In front of the rider in a simulator ball, a round plywood cover 360 mm across, with a tab at its top, hides a stack of balance weights. Two side pieces must carry it from a hoop of the frame, one on each flank of the hoop. Take the ball's centre as datum, with x along the weights' axis and y square to it in the hoop's plane. The cover's back lies at x = 568 and is fixed at y = 215 and 280. M8 bolts pass through the hoop at (837, 217) and (820, 274). The weights reach out to y = 160, and the frame's inner face is a circle of 877 mm radius. The cover weighs about 1 kg and turns with the ball in all directions. For 12 machines a year, 24 pieces are needed.

A 1 kg cover needs little strength but a firm hold for wood screws, so I make the cheek of plywood as well, 12 mm thick. Laser cutting gives the outline and the two 9 mm bolt holes at once, with no bending.

It is a plain four-sided plate between y = 185 and 310. The lower edge passes the weights with 25 mm to spare. The front edge stands at x = 568, flat against the cover, and has two 2.8 mm pilot holes, 26 mm deep, so that screws into the plywood's edge don't split it.

The outer edge slants from x = 855 to 818, which keeps its corners about 2 mm inside the frame. That leaves under 4 mm of wood outside the bolt holes. It is enough here, because the load is small and the clamped faces carry it by friction.

The model, in build123d:

```python
"""Holder cheek."""

from math import cos, radians, sin, sqrt
from build123d import *

BALL_R = 900
PANEL_T = 16
SHELL_IN = BALL_R - PANEL_T
FRAME_T = 6
RIB_W = 90
BRACE_W = 70
RIB_R, BRACE_R = (sqrt(SHELL_IN**2 - (w / 2) ** 2) for w in (RIB_W, BRACE_W))  # a strip's edges touch the panel
RIB_IN, BRACE_IN = RIB_R - FRAME_T, BRACE_R - FRAME_T
HOOP_T = 25
HOOP_IN = BRACE_IN - HOOP_T
WEIGHT_RISE = 30
PLY_T = 12
DISC_AT = 556
TAB_TOP = 310
TAB_FROM = 185
TAB_SCREWS = (215, 280)
HOLDER_BOLTS = (44.5, 48.5)  # degrees above the ball's equator
CLEAR = {3: 3.4, 4: 4.5, 5: 5.5, 6: 6.6, 8: 9, 10: 11}


def polar(r, angle):
    return r * cos(radians(angle)), r * sin(radians(angle))


def drill(places, d, depth):
    """Holes in the piece being built, each from its place down along that place's z."""
    with Locations(*places):
        Hole(d / 2, depth)


def beside_hoop(rise):
    return polar(HOOP_IN + HOOP_T / 2, rise)


CHEEK_PILOTS = [Pos(DISC_AT + PLY_T, y, PLY_T / 2) * Rot(0, -90, 0) for y in TAB_SCREWS]


def holder_cheek_outline():
    with BuildSketch() as outline:
        Polygon(*((x, y) for y, flip in ((TAB_FROM, 1), (TAB_TOP, -1)) for x in (DISC_AT + PLY_T, round(sqrt((RIB_IN - 2) ** 2 - y**2)))[::flip]), align=None)
        with Locations(*(beside_hoop(rise - WEIGHT_RISE) for rise in HOLDER_BOLTS)):
            Circle(CLEAR[8] / 2, mode=Mode.SUBTRACT)
    return outline.sketch


with BuildPart() as cheek:
    extrude(holder_cheek_outline(), amount=PLY_T)
    drill(CHEEK_PILOTS, 2.8, 26)

result = cheek.part
```
